A 400 mm wide, 2 mm thick conveyor belt for wet plant trays is driven by this drum, whose axis lies 25 mm below the belt's sliding bed. From the lane's middle, the frame's inner faces are at 205 mm on both sides with 24 mm holes for a shaft, flange bearings for a 20 mm shaft reach from 238 mm to 271 mm, and on one side a gear motor's hollow 14 mm shaft with a 5 mm key sits from 282.7 mm to 345.7 mm. The belt pulls with 650 N, the motor's torque peaks at 30 N m, the belt must stay in the middle without edge guides, and 12 drums are made a year.

At 12 a year I turn drum and shaft in one piece from 50 mm bright 303 bar. A tube with welded ends would be lighter, but welding would pull the journals out of line, and this drum doesn't need to be light.

The 50 mm diameter brings the belt level with its bed. The body is 406 mm long, 2 mm clear of the frame at each end. Over the last 70 mm of its working face at each end it tapers by 0.8 mm in diameter, and this crown draws the belt back to the middle.

The journals are 19.98 mm, to slide into the bearings. On the drive side the journal runs on to 282.7 mm, where the step down to 13.98 mm stops the gear motor. That thin end is the weakest place: with the keyway taken off, 30 N m twists it with about 64 MPa, which 303 bears well. A 25 mm milled keyway, 3 mm deep, lies in the middle of the seat.

CAD program (build123d, mm):

```python
"""Front drum."""

from collections import namedtuple
from build123d import *

LUG = 4.76
HEAVY = 7.94
Lane = namedtuple("Lane", "name drum_x y way belt span strip guide guide_z guide_posts clamp_x")
FRONT_LANE = Lane("Front", 3270, 440, 1, 400, 4745, (-250, 4), (200, 3100), 945, (300, 1150, 2250, 2430, 3040), 650)
BELT_PLAY = 5
DRUM_D = 50
LANE_TUBE = (25, 50, 3)
JOURNAL_D = 20
STAY_L = 40
WORM_BORE = 14
WORM_W = 63
KEY_L = 25
KEY_W = 5
KEY_SUNK = 3
CROWN, CROWN_L = 0.8, 70  # the drum is so much thinner at its ends, which keeps the belt in the middle
CUT = Mode.SUBTRACT


def turned(*outline, mode=Mode.ADD):
    """Revolves the closed outline of (diameter, z) about z; (diameter, z, radius) is reached by an arc."""
    with BuildSketch(Plane.XZ) as half:
        with BuildLine():
            for a, b in zip(outline, outline[1:] + outline[:1]):
                ends = (a[0] / 2, a[1]), (b[0] / 2, b[1])
                RadiusArc(*ends, b[2]) if len(b) > 2 else Line(*ends)
        make_face()
    revolve(half.sketch, Axis.Z, mode=mode)


def inner(lane):
    return lane.belt / 2 + BELT_PLAY


def outer(lane):
    return inner(lane) + LANE_TUBE[0]


def drum_shoulder(lane):
    return outer(lane) + HEAVY + STAY_L + LUG


def crowned(half):
    return (DRUM_D - CROWN, -half), (DRUM_D, CROWN_L - half), (DRUM_D, half - CROWN_L), (DRUM_D - CROWN, half)


lane = FRONT_LANE

half, journal, seat_d = inner(lane) - 2, JOURNAL_D - 0.02, WORM_BORE - 0.02
start, shoulder = -outer(lane) - 43, drum_shoulder(lane)
end = shoulder + WORM_W
with BuildPart() as shaft:
    turned((0, start), (journal - 2, start), (journal, start + 1), (journal, -half), (DRUM_D - CROWN - 2, -half), *crowned(half - 1),
           (DRUM_D - CROWN - 2, half), (journal, half), (journal, shoulder - 1), (journal - 2, shoulder),
           (seat_d, shoulder), (seat_d, end - 1), (seat_d - 2, end), (0, end))
    with BuildSketch(Plane.YZ.offset(WORM_BORE / 2 - KEY_SUNK)):
        with Locations((0, shoulder + WORM_W / 2)):
            SlotOverall(KEY_L, KEY_W, rotation=90)
    extrude(amount=KEY_W, mode=CUT)

result = shaft.part
```
